- The beam of a rocker that carries a drive wheel in front and a castor behind, on each side of a 250 kg robot. Datum: the hinge axis.
- Hinge: a welded steel boss, 30 mm across.
- Drive: a bracket bolted on with four M8, centred 60 ahead and 24 above, 28 mm apart lengthwise and 64 in height. The gearbox begins 100 ahead.
- Castor: a 90 × 90 steel pad, its top 32 above and its centre 205 behind.
- The robot's floor is 26 mm below the axis. The rocker must swing 2.5° each way and stop there.
- The battery's shelf is 88 mm above.
- Load: 1.8 kN at the hinge. The wheel takes 1,055 N of it, 66 mm to the side of the beam; the castor takes 745 N and may trail 28 mm.
- 40 a year.

The floor is close enough to serve as the end stop. The beam's foot is a flat edge 22.2 mm below the hinge, 87 mm long each way. At 2.5° a corner drops 22.2 cos 2.5° + 87 sin 2.5° = 26 mm and meets the floor, so no separate stops are needed.

I cut the outline from 12 mm S235. It is 92 mm high round the hinge and the bracket's four M8 threads, then steps up to lie on the castor's pad. The most stressed section is at the end of the step, 30 mm ahead of the pad, where the beam is 28.4 mm high. With the castor trailing, 745 N × 103 mm/1,613 mm³ = 48 MPa.

The wheel's offset twists the plate by about 70 N m, which gives some 16 MPa at this thickness. Twelve millimetres also give M8 a thread 1.5 diameters long. The 30.4 mm hole leaves the boss a little play for welding.

CAD program (CadQuery, mm):

```python
"""Subframe plate. The beam of a side rocker, drawn about its hinge: drive wheel in front, castor behind. The corners of its foot are its stops on the base plate."""

import math
import cadquery as cq

FLOOR_Z = 50
WHEEL_D = 200
AXLE_Z = WHEEL_D / 2
DRIVE_SCREWS = (64, 28)
DRIVE_SCREWS_Y = 85
CASTOR_H = 100
HINGE_Y = 145
HINGE_Z = 76
BOSS_D = 30
BOSS_PLAY = 0.4
SUBFRAME_T, SUBFRAME_TOE, SUBFRAME_TOP, SUBFRAME_HEEL, SUBFRAME_TAIL, PAD_T = 12, 87, 146, 275, (390, 128), 8
SUBFRAME_SWING = 2.5  # each way: a 6% ramp's foot or crest, or an 11 mm sill
SUBFRAME_FOOT = round((HINGE_Z - FLOOR_Z - SUBFRAME_TOE * math.sin(math.radians(SUBFRAME_SWING))) / math.cos(math.radians(SUBFRAME_SWING)), 1)

top, pad = SUBFRAME_TOP - HINGE_Z, CASTOR_H + PAD_T - HINGE_Z
heel, tail = SUBFRAME_HEEL - HINGE_Y, SUBFRAME_TAIL[0] - HINGE_Y
plate = (
    cq.Workplane("XY")
    .polyline([(-SUBFRAME_TOE, -SUBFRAME_FOOT), (SUBFRAME_TOE, -SUBFRAME_FOOT), (heel, pad), (tail, pad), (tail, SUBFRAME_TAIL[1] - HINGE_Z), (0, top),
               (-SUBFRAME_TOE, top)])
    .close()
    .moveTo(0, 0)
    .circle((BOSS_D + BOSS_PLAY) / 2)
    .extrude(SUBFRAME_T)
    .faces(">Z")
    .workplane(origin=(DRIVE_SCREWS_Y - HINGE_Y, AXLE_Z - HINGE_Z, SUBFRAME_T))
    .rarray(DRIVE_SCREWS[1], DRIVE_SCREWS[0], 2, 2)
    .hole(8)
)

result = plate
```
